Background: behind a servo joint's motor, one plate holds the shaft's rear bearing and the drive board, and lets the leads out. 1,500 a year. Heights are from the housing's face, positive toward the motor; angles from the leads' side.

- Housing: 68.05 mm bore; M2.5 threads on a 73 mm circle at 45° in each quarter; 3 mm dowels on the same circle at 90° and 274°, standing 12.5 mm.
- Cover: seats at −8 mm, 66 mm bore, 4 mm deep; its M2.5 screws pass through on a 74 mm circle at 22.5° and every 45° on.
- Bearing 10 × 19 × 5 from 3 to 8 mm, on a 1.5 mm high spring of 75 N. A 9 mm magnet holder passes through the middle.
- Coils reach down to 4 mm.
- Board, 62 mm across, top at −7.4 mm, M2.5 screws on a 56 mm circle at 45° in each quarter; plugs on top.
- Motor leads pass at 270°, radius 28.6, with a 10.7 × 5.5 mm plug.
- Rubber grommet 20 mm wide, squeezed to 7 mm, its 3.4 mm rib at radius 35.4.
- Passes on 56 N m of torque and 40 N m of tilt.

Everything centres on one axis, so the plate is turned from 6061. The pockets are then milled from the back, where they all open.

The board needs height for its plugs, so all inside the rim is cut down to a 2 mm web, which stays 2 mm clear of the coils. Four posts, 7 mm wide and joined to the rim, are left to carry the board.

The bearing's hub, 24 mm outside, rises to 8.5 mm. A 1.5 mm lip under the spring has a 14 mm hole, 2.5 mm clear of the magnet holder all round. A 12.4 × 6.4 mm window passes the motor's leads with their plug on.

The grommet's seat is open to the back, so the leads drop in with the grommet and the cover squeezes it; a cross groove holds the rib. Four sunk screws hold the plate before the cover is on. Dowel holes are 3.02 mm, to slide, since the 68.00 mm spigot does the centring.

CAD program (CadQuery, mm):

```python
"""Rear plate."""

import math
import cadquery as cq

BODY_D = 80
PILOT_PLAY = 0.05  # off the diameter of turned spigots in turned bores
BOND = 0.05  # the housing's bore is this much wider than the stator glued into it
EDGE = 0.2  # broken edges
LEAD_IN = 0.4
TAP_DRILL = {2.5: 2.05, 3: 2.5, 4: 3.3}
CLEARANCE = {2.5: 2.9, 3: 3.4}
QUARTERS = (0, 90, 180, 270)
BOSS_ANGLE = 22.5  # the cover's first screw
TIE_PCD, TIE_M = 73, 2.5
COVER_SCREW_ANGLES = [BOSS_ANGLE + 45 * k for k in range(8)]
REAR_SCREW_ANGLES = [q + 45 for q in QUARTERS]  # the plate's own screws, and the board's
REAR_DOWEL_ANGLES = (90, 274)
DOWEL_SLIP_D = 3.02
STATOR_D = 68
SPIGOT_L = 2.5
WEB_T = 2
ROOM_D = 64
TIE_CBORE_D, TIE_CBORE_DEPTH = 4.8, 2.8
REAR_T = 8
REAR_HUB_D, REAR_HUB_TOP, REAR_LIP_D, REAR_LIP_T = 24, 8.5, 14, 1.5
POST_H, POST_W, POST_CIRCLE_D, POST_R = 7.4, 7, 50, 3.3  # four posts carry the board
POST_THREAD, POST_DRILLED = 5.5, 7
WINDOW_Y, WINDOW_L, WINDOW_W, WINDOW_R = -27.8, 12.4, 6.4, 1.8  # passes the motor's leads with their plugs on, a quarter turn from their sockets
GROMMET_W = 20
GROMMET_H = 7
RIB_AT = 35.4
RIB_W = 3.4
COVER_PCD = 74
COVER_BORE = 66
REAR_BEARING = (10, 19, 5)
BOARD_PCD = 56
REAR_SPIGOT_D = STATOR_D + BOND - PILOT_PLAY
REAR_OUTSIDE = [(REAR_HUB_D, REAR_HUB_TOP, LEAD_IN), (REAR_HUB_D, WEB_T), (REAR_SPIGOT_D, WEB_T, LEAD_IN), (REAR_SPIGOT_D, 0), (BODY_D, 0, EDGE)]
REAR_BACK = [(BODY_D, -REAR_T, EDGE), (COVER_BORE - PILOT_PLAY, -REAR_T), (COVER_BORE - PILOT_PLAY, -REAR_T - SPIGOT_L, LEAD_IN)]
REAR_ROOM = [(ROOM_D, -REAR_T - SPIGOT_L, EDGE), (ROOM_D, -POST_H), (POST_CIRCLE_D, -POST_H), (POST_CIRCLE_D, 0)]
REAR_BORE = [(REAR_LIP_D, 0), (REAR_LIP_D, REAR_LIP_T), (REAR_BEARING[1], REAR_LIP_T), (REAR_BEARING[1], REAR_HUB_TOP, LEAD_IN)]


def chamfered(corners):
    """The (radius, z) points of a closed outline, with its chamfers cut."""
    points = [cq.Vector(c[0] / 2, c[1]) for c in corners]
    out = []
    for k, (here, corner) in enumerate(zip(points, corners)):
        if len(corner) == 2:
            out.append(here)
        else:
            out += [here + (other - here).normalized() * corner[2] for other in (points[k - 1], points[(k + 1) % len(points)])]
    return [(p.x, p.y) for p in out]


def turned(corners):
    return cq.Workplane("XZ").polyline(chamfered(corners)).close().revolve(360, (0, 0, 0), (0, 1, 0))


def on_circle(pcd, angles):
    """Places on a bolt circle."""
    return [(pcd / 2 * math.cos(math.radians(a)), pcd / 2 * math.sin(math.radians(a))) for a in angles]


plate = turned(REAR_OUTSIDE + REAR_BACK + REAR_ROOM + REAR_BORE)

# all but the four posts is milled away
posts = (
    cq.Workplane("XY")
    .polarArray(ROOM_D / 2, REAR_SCREW_ANGLES[0], 360, len(REAR_SCREW_ANGLES))
    .rect(ROOM_D - POST_CIRCLE_D + 2, POST_W)
    .extrude(-POST_H)
)
bays = (
    cq.Workplane("XY")
    .circle(ROOM_D / 2)
    .extrude(-POST_H)
    .cut(posts)
    .edges("|Z")
    .filter(lambda e: math.hypot(e.Center().x, e.Center().y) > ROOM_D / 2 - 0.01 and abs(e.Center().y) > 1)
    .fillet(POST_R)
)
plate = plate.cut(bays)

# seat of the grommet, with a groove for its rib
seat = cq.Workplane("XY", origin=(RIB_AT, 0, GROMMET_H - REAR_T))
plate = plate.cut(seat.rect(BODY_D - ROOM_D, GROMMET_W).extrude(-GROMMET_H - SPIGOT_L, combine=False))
plate = plate.cut(seat.slot2D(GROMMET_W + RIB_W, RIB_W, 90).extrude(-GROMMET_H - SPIGOT_L, combine=False))

window = (
    cq.Workplane("XY", origin=(0, WINDOW_Y, 0))
    .rect(WINDOW_L, WINDOW_W)
    .extrude(WEB_T)
    .edges("|Z")
    .fillet(WINDOW_R)
)
plate = plate.cut(window)

top = cq.Workplane("XY")
below = cq.Workplane(cq.Plane((0, 0, -REAR_T), (1, 0, 0), (0, 0, -1)))  # for holes that enter from underneath
plate = (
    plate.copyWorkplane(top)
    .pushPoints(on_circle(COVER_PCD, COVER_SCREW_ANGLES))
    .hole(CLEARANCE[TIE_M], REAR_T)
    .copyWorkplane(below)
    .pushPoints(on_circle(TIE_PCD, REAR_SCREW_ANGLES))
    .cboreHole(CLEARANCE[TIE_M], TIE_CBORE_D, TIE_CBORE_DEPTH, REAR_T)
    .copyWorkplane(top)
    .pushPoints(on_circle(TIE_PCD, REAR_DOWEL_ANGLES))
    .hole(DOWEL_SLIP_D, REAR_T)
)

# blind tapped holes with their drill points
drill = TAP_DRILL[TIE_M]
post_hole = turned([
    (0, 0),
    (TIE_M, 0),
    (TIE_M, POST_THREAD),
    (drill, POST_THREAD),
    (drill, POST_DRILLED),
    (0, POST_DRILLED + 0.3 * drill),
])
for x, y in on_circle(BOARD_PCD, REAR_SCREW_ANGLES):
    plate = plate.cut(post_hole.translate((x, y, -POST_H)))

result = plate
```
